We need 4 million a year of a contact spring for pins 2, 4, 6 and 8 of an RJ45 jack; it carries 1.5 A and should press with 1 N or more through 750 plug insertions. From the centre of the jack's face, x back and z up, the plug's blade comes to rest at z -1.8 to -2.05 near x 6.9. The tip is held down by a lip whose underside is at z -3.1 and whose rear edge is at x 2.9, in a slot 0.62 wide that runs 0.8 further forward. The root is pushed from the front into a carrier slot 1.37 wide and 0.33 high, from x 15.7 to 17.0 at z -1.8, and the tail is soldered in a 0.8 hole through a board that ends at x 18.6. Springs of the same row stand 2.04 apart, other pins lie between them at 1.02, and the floor below is at z -6.0.

Phosphor bronze 0.35 thick carries the current and springs back. At 4 million a year it is stamped and formed in a progressive die, then plated with nickel, and with gold at the crown, where the blade wipes, and tin at the tail, which is soldered.

Under the lip the crown stands at z -1.0, so a plug presses it down 0.8 to 1.05. A straight arm to the root would be under 9 long. Instead the arm drops at 39 degrees to a foot near z -4.7, and a leg climbs back at 60 degrees, which gives about 11 of bending length.

That makes the spring about 1.3 N/mm stiff, so without preload it would press with only about 1.0 N at 0.8, which leaves nothing for thin strip or for set. The foot is therefore bent 2.7 degrees further than it sits under the lip. The program shows the spring free, with its crown 0.25 higher at z -0.75, and the force at 0.8 is about 1.4 N. At 1.05 the stress reaches about 570 MPa, which takes spring-temper strip with 8% tin.

The strip is 0.45 wide up to x 10, then widens to 1.35 at the root for more even stress. Ears 1.65 wide take the push of assembly and leave 0.39 to the next spring in the row. Barbs of 0.06 hold the root. The nose runs 0.1 under the lip, and a toe tapered to 0.3 leads it in: the free tip enters 0.17 below the lip's underside.

The part in CadQuery (millimetres):

```python
"""Low contact spring, free as it is formed; its lip holds it lower, for preload."""

from math import copysign, cos, radians, sin, tan
import cadquery as cq

PLAY = 0.1
FACE_H = 16.0
LIP_Z = -3.1
BOARD_X = 17.0
BOARD_T = 1.6
BOARD_BACK = BOARD_X + BOARD_T
TAIL_OUT = 0.5
SPRING_T, SPRING_W, CROWN_R, BEND_R = 0.35, 0.45, 2.0, 1.25
SPRING_RADII = (BEND_R, BEND_R, CROWN_R, BEND_R)  # heel, foot, crown, toe
CROWN_Z = -1.0
TIP_UNDER = 0.1
PRELOAD = 0.25  # the free crown stands this much higher than under the lip
TOE_L, TOE_SLOPE, TIP_W, TIP_L = 0.4, 50, 0.3, 1.0  # a tapered toe leads the nose in under its lip, and lands on the slot's bottom as an overtravel stop
ARM_X, ARM_W = 10.0, 1.35  # arm and leg widen to the root, for even stress
EAR_W, EAR_L, TOOTH, TOOTH_L = 1.65, 0.4, 0.06, 0.4  # the root is pushed in by its ears, which seat on the carrier, and is barbed
TAIL_W, POINT_L = 0.5, 0.4
FORMS = {  # crown; slopes of nose, arm and leg; foot of the leg; row of the tail. 3 and 5 rise clear of 4 and 6, which offsets crosstalk
    "high": (7.0, 28, 28, 71, 12.5, 0.6),
    "low": (6.9, 32, 39, 60, 12.6, -1.8),
    "long": (6.8, 26, 15, 58, 10.4, 3.0),
}
ROOT_X = 15.7
TOP = FACE_H / 2


def onward(point, slope, run):
    return point[0] + run, point[1] + run * tan(radians(slope))


def crown(form):
    """The corner of nose and arm, over the crown's arc."""
    x, nose, arm = FORMS[form][:3]
    reach, lean = CROWN_R / cos(radians(nose + arm) / 2), radians(nose - arm) / 2
    return x - reach * sin(lean), CROWN_Z - SPRING_T / 2 - CROWN_R + reach * cos(lean)


def lip_x(form):
    """Where the upper face of a spring's nose passes under its lip."""
    (x, z), slope = crown(form), radians(FORMS[form][1])
    return x - (z + SPRING_T / 2 / cos(slope) - LIP_Z) / tan(slope)


def spring_path(form):
    """Corners of a spring's centre line, as it sits under its lip: tail, heel, foot of the leg, crown, toe and tip."""
    _, nose, arm, leg, foot_x, row = FORMS[form]
    top = crown(form)
    foot = onward(top, -arm, foot_x - top[0])
    toe = onward(top, nose, lip_x(form) - TIP_UNDER - top[0])
    return [(BOARD_BACK + TAIL_OUT, row), onward(foot, leg, (row - foot[1]) / tan(radians(leg))), foot, top, toe, onward(toe, TOE_SLOPE, -TOE_L)]


def spring_side(form, offset):
    """One face of a free spring seen from the side, beside its centre line: tail, then start, middle and end of each bend, then tip."""
    path = [cq.Vector(x, z) for x, z in spring_path(form)]
    runs = [(b - a).normalized() for a, b in zip(path, path[1:])]
    normals = [cq.Vector(-run.y, run.x) for run in runs]
    points, centres = [path[0] + normals[0] * offset], []
    for corner, before, after, radius in zip(path[1:], normals, normals[1:], SPRING_RADII):
        reach = copysign(radius, before.cross(after).z)
        centre = corner + (before + after) * (reach / (1 + before.dot(after)))
        points += [centre + normal * (offset - reach) for normal in (before, (before + after).normalized(), after)]
        centres.append(centre)
    points.append(path[-1] + normals[-1] * offset)
    # The foot is bent further about its own centre, which lifts the crown by its preload
    foot, top = centres[1:3]
    turn = PRELOAD / (foot.x - top.x)
    arms = [point - foot for point in points[6:]]  # from the end of the foot's bend to the tip
    points[6:] = [foot + cq.Vector(arm.x * cos(turn) + arm.y * sin(turn), arm.y * cos(turn) - arm.x * sin(turn)) for arm in arms]
    return [(point.x, point.y) for point in points]


def spring_plan(form):
    """One edge of a spring seen from above, as x and half width: tip, nose, arm, ear, barbed root and pointed tail."""
    path, root, ear, tooth = spring_path(form), ARM_W / 2, ROOT_X - EAR_L, ROOT_X + TOOTH_L
    (tip, _), (tail, _) = path[-1], path[0]
    return [(tip, TIP_W / 2), (tip + TIP_L, SPRING_W / 2), (ARM_X, SPRING_W / 2), (ear, root), (ear, EAR_W / 2), (ROOT_X, EAR_W / 2), (ROOT_X, root),
            (tooth, root), (tooth, root + TOOTH), (tooth + TOOTH_L, root), (BOARD_X - 2 * PLAY, root), (BOARD_X, TAIL_W / 2),
            (tail - POINT_L, TAIL_W / 2), (tail, TIP_W / 2)]


form = "low"

sides = [spring_side(form, SPRING_T / 2), spring_side(form, -SPRING_T / 2)[::-1]]
profile = cq.Workplane("XZ").moveTo(*sides[1][-1])
for first, *bends, last in sides:
    profile = profile.lineTo(*first)
    for start, middle, end in zip(bends[::3], bends[1::3], bends[2::3]):
        profile = profile.lineTo(*start).threePointArc(middle, end)
    profile = profile.lineTo(*last)
strip = profile.close().extrude(EAR_W, both=True)

half = [(0, TIP_W / 2), *spring_plan(form)]
plan = cq.Workplane("XY").polyline([(x, -y) for x, y in half] + half[::-1]).close().extrude(TOP, both=True)

result = strip.intersect(plan)
```
